- The load-carrying frame inside a plastic U-shaped camera platform. It joins the camera's screw to the two tilt shafts.
- Datum: middle of the tilt axis.
- Tilt shafts: end faces 36.4 mm to each side, rims Ø13.9, pilot holes for 2 mm screws 4.5 mm above and below the axis. The frame must find its height on the rims before it is screwed on.
- Platform: underside of its top at 22.5 mm; legs run down to −21.5 mm and lean outward by 0.5°. Ribs inside each leg leave 20.6 mm between them. The legs' inner faces are 37.6 mm to each side at the axis. Each leg has a Ø13.4 mm opening round the axis, which gives access to the shaft screws, and a groove up the middle of its inner face, 0.9 mm deep and at least 3.8 mm wide, from its lower end to a height of 14.2 mm.
- M2 screws from outside, at heights 0 and ±12 mm, hold the platform's legs and their covers to the frame.
- A 1/4-20 camera screw passes up through the centre and is tightened from below.
- A press on the camera gives 0.86 N m about the axis.
- 20,000 a year, dry outdoor use.

Plastic legs alone would creep under the shaft screws, so a steel strip carries the load to the shafts and the platform is screwed to it. DC01, 1.2 mm thick and 14 mm wide, is bent into a U that follows the legs' 0.5° lean. If one leg took the whole press it would see 860 / (1.2 × 14² / 6) = 22 MPa, which is little for mild steel.

A progressive die makes everything in one pass, and zinc plating follows.

- Sheet of 1.2 mm holds too few turns of an M2 thread. The holes are drawn into collars that stand 0.8 mm proud, for 2 mm of thread.
- Two half-sheared pegs on each leg rest on the shaft's rim, 30° either side of the top. They set height and position while the screws go in.
- The centre hole is 6.75 mm, so the camera screw turns freely and its clamping force bears on steel.

CAD program (OpenSCAD, mm):

```openscad
// Yoke.

$fn = 96;

WALL = 2;
DRAFT = 1;
FINE_DRAFT = 0.5;
RUNNING = 0.2;
CLOSE_D = 2.1;
QUARTER_INCH = 6.35;
TRUNNION_D = 14;
TRUNNION_X = 31.5;
TRUNNION_SCREW_R = 4.5;
THREAD_COLLAR_H = 0.8;  // drawn round the M2 threads in sheet
PLATFORM_W = 79.4;
PLATFORM_TOP = 24.5;
LEG_T = 2.3;
DISC_SCREW_R = 12;
YOKE_W = 14;
YOKE_T = 1.2;
YOKE_DROP = 20.5;
YOKE_CORNER = 1;
YOKE_PEG_D = 2;
YOKE_PEG_H = 0.7;
YOKE_PEG_ANGLE = 30;
YOKE_TOP = PLATFORM_TOP - WALL;
YOKE_X = PLATFORM_W / 2 - LEG_T + YOKE_TOP * tan(FINE_DRAFT) - YOKE_T;  // its inner faces, at the axis
TRUNNION_L = YOKE_X - TRUNNION_SCREW_R * tan(FINE_DRAFT) - TRUNNION_X;
eps = 0.01;

function slope(height, angle = DRAFT) = height * tan(angle);

function polar(radius, angle) = [radius * cos(angle), radius * sin(angle)];

YOKE_PEGS = [
    for (side = [-1, 1])
        polar(TRUNNION_D / 2 - slope(TRUNNION_L - YOKE_PEG_H) + YOKE_PEG_D / 2, 90 + side * YOKE_PEG_ANGLE)
];

// drafted outline of the yoke from the front, rounded at its top corners
module outline(inset, drop) {
    r = 2 * YOKE_T - inset;
    x = YOKE_X + YOKE_T - inset;
    z = YOKE_TOP - inset - r;
    foot = x + slope(drop, FINE_DRAFT);
    hull() {
        for (side = [-1, 1])
            translate([side * (x - slope(z, FINE_DRAFT) - r / cos(FINE_DRAFT)), z])
                circle(r);
        polygon([[-foot, -drop], [foot, -drop], [0, z]]);
    }
}

// outline of a leg from the side, rounded at its bottom corners
module leg_outline() {
    hull() {
        for (side = [-1, 1])
            translate([side * (YOKE_W / 2 - YOKE_CORNER), YOKE_CORNER - YOKE_DROP])
                circle(YOKE_CORNER);
        translate([-YOKE_W / 2, 0])
            square([YOKE_W, PLATFORM_TOP]);
    }
}

module strip() {
    intersection() {
        rotate([90, 0, 0])
            linear_extrude(YOKE_W + 2 * eps, center = true)
                difference() {
                    outline(0, YOKE_DROP + eps);
                    outline(YOKE_T, YOKE_DROP + 2 * eps);
                }
        rotate([90, 0, 90])
            linear_extrude(PLATFORM_W, center = true)
                leg_outline();
    }
}

// the outer face of each leg, z outwards
module on_legs() {
    for (turn = [0, 180])
        rotate([0, 0, turn])
            translate([YOKE_X + YOKE_T, 0, 0])
                rotate([0, 90 - FINE_DRAFT, 0])
                    children();
}

module yoke() {
    difference() {
        union() {
            strip();
            on_legs() {
                for (x = [-1, 0, 1] * DISC_SCREW_R)
                    translate([x, 0, 0])
                        cylinder(r = 1 + YOKE_T / 2, h = 2 * THREAD_COLLAR_H, center = true);
                // two half-sheared pegs seat the leg on its trunnion
                for (peg = YOKE_PEGS)
                    translate([-peg[1], peg[0], -YOKE_T - YOKE_PEG_H])
                        cylinder(d = YOKE_PEG_D, h = YOKE_T);
            }
        }
        on_legs()
            for (peg = YOKE_PEGS)
                translate([-peg[1], peg[0], -YOKE_PEG_H])
                    cylinder(d = YOKE_PEG_D, h = YOKE_PEG_H + eps);
        for (z = [-1, 1] * TRUNNION_SCREW_R)
            translate([0, 0, z])
                rotate([0, 90, 0])
                    cylinder(d = CLOSE_D, h = PLATFORM_W, center = true);
        for (z = [-1, 0, 1] * DISC_SCREW_R)
            translate([0, 0, z])
                rotate([0, 90, 0])
                    cylinder(r = 1, h = PLATFORM_W, center = true);  // M2
        cylinder(r = QUARTER_INCH / 2 + RUNNING, h = YOKE_TOP + eps);
    }
}

yoke();
```
